- Rear door of a toy quadcopter's battery bay, opened by finger and thumb at every battery change. It must stay on the craft.
- Datum: centre axis, ground; the rear face lies at y -22.
- Hinge: a 1 mm steel pin along x at y -20.3, z 14.2, held in lugs from x 9.2 to 10.6 on each side.
- Bay's end: 29 mm wide outside, from z 12.5 to 25.5, with a mouth 27 mm wide from z 15.7 to 24.5. Its floor and side walls stop at y -18.4, so that finger and thumb get behind the door's edges. Above it the body has a notch 15 mm wide, up to z 30.7.
- Two catches face each other at x ±7.05 and z 25.5 to 28.9. Their 40° holding faces begin at y -13.5.
- Cell: 13 g, rear end at y -16.5, z 16 to 23.5. It must not slide back.
- Opening pull of about 5 N; drops from 1 m.
- One per craft, 100,000 a year.

Staying on the craft means a hinge, and opening without a tool means snaps. Both are moulded into one ABS piece.

The panel is 27.8 mm wide and 1.1 mm thick, with a 14 mm tongue that fills the body's notch. Two knuckles, 3.4 mm across with 1.1 mm bores, turn freely on the pin. A rib carries each knuckle's load up the panel.

Two snap arms reach inward beside the tongue's edges. Each is about 1.1 mm thick and 7.9 mm long to its barb, which overlaps the catch by 0.45 mm. Bending it aside strains the root by 1.5 x 1.1 x 0.45/7.9² = 1.2%, which ABS stands again and again. The barb's 40° face lets a pull at the door's upper corners cam both arms free.

Two more ribs end 0.3 mm behind the cell and keep it home.

The part in build123d (millimetres):

```python
"""Battery door."""

import functools
import math
from build123d import *

DRAFT = 0.6
PLAY = 0.1
FRAME_HALF = 22
FRAME_Z = 25.5
NOTCH_Z = 30.7
BAY_HALF = 14.4
BAY_Z = 12.5
CELL_Y = -16.5
CELL_Z = 16
KNUCKLE_R = 1.7
KNUCKLE_X = (5, 9)
EYE_X = (9.2, 10.6)
DOOR_Y, DOOR_Z = KNUCKLE_R - FRAME_HALF, BAY_Z + KNUCKLE_R
FLOOR_EDGE = KNUCKLE_R + 0.2  # from the pin inward to the edge of the bay's floor
DOOR_T, DOOR_HALF, DOOR_TONGUE_HALF, DOOR_GAP = 1.1, 13.9, 7, 0.2
DOOR_NOTCH_X, DOOR_NOTCH_R = 8.7, 1.5
DOOR_PIN_D = 1
LATCH_Z, LATCH_T, BARB_Y, BARB, BARB_ANGLE = (25.9, 28.1), 1.1, -13.6, 0.5, 40


def lean(height, angle=DRAFT):
    return abs(height) * math.tan(math.radians(angle))


def outline(points, plane=Plane.XY):
    """A face through (a, b) corners; a corner (a, b, c, d) is reached by an arc through (a, b) that ends at (c, d)."""
    edges, here = [], points[-1][-2:]
    for p in points:
        edges.append(Edge.make_line(here, p) if len(p) == 2 else Edge.make_three_point_arc(here, p[:2], p[2:]))
        here = p[-2:]
    return plane * Face(Wire(edges))


def plan(points, z):
    return outline(points, Plane.XY.offset(z))


def oblong(x, y):
    return [(x[0], y[0]), (x[1], y[0]), (x[1], y[1]), (x[0], y[1])]


def drafted(points, z0, z1, angle=DRAFT, plane=Plane.XY):
    """A prism on a straight-sided outline that narrows from z0 to z1."""
    n, inset = len(points), lean(z1 - z0, angle)
    turn = math.copysign(1, sum(a[0] * b[1] - a[1] * b[0] for a, b in zip(points, points[1:] + points[:1])))
    sides = [(Vector(points[(k + 1) % n]) - Vector(points[k])).normalized() for k in range(n)]
    inward = [Vector(-s.Y, s.X) * turn for s in sides]
    small = [Vector(p) + (inward[k - 1] + inward[k]) * (inset / (1 + inward[k - 1].dot(inward[k]))) for k, p in enumerate(points)]
    ends = [outline(points, plane.offset(z0)), outline([(p.X, p.Y) for p in small], plane.offset(z1))]
    return Solid.make_loft([end.outer_wire() for end in ends], ruled=True)


def rod(d, start, end):
    way = Vector(end) - Vector(start)
    return Solid.make_cylinder(d / 2, way.length, Plane(start, z_dir=way))


def block(x, y, z):
    (x0, x1), (y0, y1), (z0, z1) = sorted(x), sorted(y), sorted(z)
    return Solid.make_box(x1 - x0, y1 - y0, z1 - z0, Plane((x0, y0, z0)))


def barb_run(height):
    """How far the barb's holding face runs along its arm for that height."""
    return height / math.tan(math.radians(BARB_ANGLE))


def door_hole(d, half):
    return rod(d, (-half, DOOR_Y, DOOR_Z), (half, DOOR_Y, DOOR_Z))


@functools.cache
def make_battery_door():
    inside, top = DOOR_T - FRAME_HALF, FRAME_Z - DOOR_GAP
    with BuildPart() as door:
        with BuildSketch(Plane.XZ.offset(FRAME_HALF)):
            with Locations((0, (top + DOOR_Z) / 2)):
                RectangleRounded(2 * DOOR_HALF, top - DOOR_Z, 2.5)
            with Locations((0, DOOR_Z)), GridLocations(sum(EYE_X), 0, 2, 1):
                Rectangle(EYE_X[1] - EYE_X[0] + 2 * DOOR_GAP, 2 * (FLOOR_EDGE + DOOR_GAP), mode=Mode.SUBTRACT)
            with Locations((0, top)):
                RectangleRounded(2 * DOOR_TONGUE_HALF, 2 * (NOTCH_Z - DOOR_GAP - top), 0.8)
        extrude(amount=-DOOR_T)
        for s in (1, -1):
            add(rod(2 * DOOR_NOTCH_R, (s * DOOR_NOTCH_X, -FRAME_HALF, top), (s * DOOR_NOTCH_X, inside, top)), mode=Mode.SUBTRACT)
            add(rod(2 * KNUCKLE_R, (s * KNUCKLE_X[0], DOOR_Y, DOOR_Z), (s * KNUCKLE_X[1], DOOR_Y, DOOR_Z)))
            add(block((s * KNUCKLE_X[0], s * KNUCKLE_X[1]), (inside, DOOR_Y), (DOOR_Z, DOOR_Z + 2 * KNUCKLE_R)))

            # snap arm, and a rib that keeps the cell home
            x, y = DOOR_TONGUE_HALF, BARB_Y + barb_run(BARB)
            arm = [(x - LATCH_T - 0.1, inside), (x + 0.05, inside), (x, BARB_Y), (x + BARB, y), (x + BARB, y + 0.15), (x - 0.1, y + 1.2), (x - LATCH_T + 0.1, y + 1.2)]
            extrude(plan([(s * a, b) for a, b in arm], LATCH_Z[0]), LATCH_Z[1] - LATCH_Z[0], dir=(0, 0, 1))
            add(drafted(oblong((s * (KNUCKLE_X[1] - PLAY), s * (KNUCKLE_X[1] + 1.4)), (CELL_Z + 2.5, CELL_Z + 5.5)), -inside, -CELL_Y + 3 * PLAY, plane=Plane.XZ))

            # rib that carries the knuckle's load up the panel
            add(drafted(oblong((s * (KNUCKLE_X[1] - 1.4), s * KNUCKLE_X[1]), (DOOR_Z, top - DOOR_NOTCH_R - 1)), -inside, -DOOR_Y - 1, plane=Plane.XZ))
        add(door_hole(DOOR_PIN_D + PLAY, BAY_HALF), mode=Mode.SUBTRACT)
    return door.part


result = make_battery_door()
```
